- Job: a cross-member that holds a tow pin's guide and drive inside a welded tug body.
- Datum: the pin's axis and the member's top face.
- It spans two side walls, 4.76 mm thick and 390.5 mm apart inside. One wall lies on the welding table and may be slotted; the other is laid on last.
- From above: a guide collar with a 78 mm flange and a 50 mm neck that passes through. Four M6 screws on a 62 mm circle, at 45° to the body.
- From below: the drive's bracket, with four M6 screws at ±29 mm along the body and ±85 mm across.
- Two ribs, 42 mm deep, will be welded along its long edges.
- Load: 1,050 N along the body, either way, 43.5 mm above the top face.
- 400 a year, indoors.

The pull tries to tip the collar, so the plate needs good threads and a wide seat. I use 7.94 mm S235, laser cut. The tipping moment is 1,050 × 43.5 = 45.7 N·m. The two far screws sit 61 mm from the flange's opposite edge, so each holds about 375 N, which is little for M6 in 7.94 mm of steel.

The plate is 90 mm wide, which leaves 6 mm beside the flange on each side for the ribs' welds. The centre hole is 50.4 mm, so the neck drops in with 0.2 mm all round.

Two 20 mm tabs on one end stand in slots of the first wall and place the plate. The other end is plain, because that wall is simply laid on. All eight threads are cut from above after welding, so heat and spatter can't spoil them.

The model, in CadQuery:

```python
"""Pin member. The origin is on the pin's axis, in the underside; the top face is z = 7.94. x runs along the body, and the tabs are on +y."""

import math
import cadquery as cq

T5 = 4.76
T8 = 7.94
HALF_W = 200
IN_W = HALF_W - T5
COLLAR_PCD = 62
TENON = 20
MEMBER_TENON_XS = (-28, 28)
MEMBER_HALF = 45
COLLAR_NECK = 50
HAT_SCREW_X = 29
HAT_SCREW_Y = 85


def grid(dx, dy, x=0.0, y=0.0):
    return [(x + i * dx / 2, y + j * dy / 2) for i in (-1, 1) for j in (-1, 1)]


def ring(pcd, count, start=0.0):
    return [(pcd / 2 * math.cos(a), pcd / 2 * math.sin(a)) for a in (math.radians(start + 360 * k / count) for k in range(count))]


COLLAR_SCREWS = ring(COLLAR_PCD, 4, 45)
HAT_SCREWS = grid(2 * HAT_SCREW_X, 2 * HAT_SCREW_Y)

member = (
    cq.Workplane("XY")
    .rect(2 * MEMBER_HALF, 2 * IN_W)
    .extrude(T8)
    .pushPoints([(x, IN_W) for x in MEMBER_TENON_XS])
    .rect(TENON, 2 * T5)
    .extrude(T8)
    .faces(">Z")
    .workplane(origin=(0, 0, 0))
    .hole(COLLAR_NECK + 2 * 0.2)
    .pushPoints(COLLAR_SCREWS + HAT_SCREWS)
    .hole(6)
)

result = member
```
